- This part holds a condenser upright on a machine's steel base and makes the fan behind it draw air through the fins, not round them.
- Datums: the fan's axis, 123 mm above the base, and the vertical plane on which the condenser's flanges seat.
- Condenser: about 0.8 kg, its middle 38 mm in front of that plane. Its flanges have M4 threads 118 mm to either side of the axis, 81 mm above and below it. Its fins start 18 mm in front of the plane; its end plates and foam strips close most of that gap.
- Fan: 145 mm bore, its face 3.8 mm behind the plane. It is fixed to a rear cover that is taken off for service.
- Base: M4 threads 90 mm to either side of the axis, 28 mm in front of the plane.
- A drain hose with its clip crosses 220 mm above the base, 100 mm to one side of the axis.
- Dry, warm room air; 400 a year.

One plate can both carry the condenser and close off the space round the fan, so the shroud is a simple L, laser-cut and folded once from 1.9 mm sheet. Galvanised steel needs no paint in a dry bay.

The upright is 260 mm wide, which leaves 12 mm of plate outside the condenser's screws. It rises 215 mm from the base and passes under the drain hose with about 5 mm to spare.

A 143 mm opening faces the fan's bore. The rest of the plate blocks most of the air that would otherwise reach the fan without crossing the fins. The plate stops 1.9 mm short of the fan, so the rear cover goes on and off with its fan without touching.

The foot points forward, under the condenser, and reaches 40 mm. The condenser's middle, at 38 mm, therefore stands above the foot and does not tip the shroud forward. All six screw holes are 4.5 mm, which gives the M4 screws some play for lining up.

The model, in CadQuery:

```python
"""Fan shroud.

y points forward and z up. The fan's axis is at x = 100, z = 141.5;
the condenser's flanges seat at y = 5, and the base's top is at z = 18.76.
"""

import cadquery as cq

PANEL_T = 1.9
BASE_T = 4.76
BASE_Z = 14
BASE_TOP = BASE_Z + BASE_T
REAR_FAN = (100, 141.5)
REAR_FAN_OPENING = 143
COIL_SCREWS = [(s * 118, k * 81) for s in (-1, 1) for k in (-1, 1)]
SHROUD_Y, SHROUD_HALF = 5, 130
SHROUD_SCREWS = [(REAR_FAN[0] + s * 90, 33) for s in (-1, 1)]

# Bent sheet
result = (
    cq.Workplane("YZ", origin=(REAR_FAN[0], 0, 0))
    .polyline([
        (SHROUD_Y - PANEL_T, REAR_FAN[1] + 92),
        (SHROUD_Y - PANEL_T, BASE_TOP),
        (45, BASE_TOP),
        (45, BASE_TOP + PANEL_T),
        (SHROUD_Y, BASE_TOP + PANEL_T),
        (SHROUD_Y, REAR_FAN[1] + 92),
    ])
    .close()
    .extrude(SHROUD_HALF, both=True)
    .edges("|X").edges("<Y").edges("<Z")
    .fillet(2 * PANEL_T)
    .edges(cq.selectors.NearestToPointSelector((REAR_FAN[0], SHROUD_Y, BASE_TOP + PANEL_T)))
    .fillet(PANEL_T)
)

# Fan opening and coil screws
result = (
    result.copyWorkplane(cq.Workplane("XZ", origin=(REAR_FAN[0], SHROUD_Y, REAR_FAN[1])))
    .circle(REAR_FAN_OPENING / 2)
    .pushPoints(COIL_SCREWS)
    .circle(4.5 / 2)
    .cutBlind(PANEL_T)
)

# Shroud screws
result = (
    result.copyWorkplane(cq.Workplane("XY", origin=(0, 0, BASE_TOP)))
    .pushPoints(SHROUD_SCREWS)
    .circle(4.5 / 2)
    .cutBlind(PANEL_T)
)
```
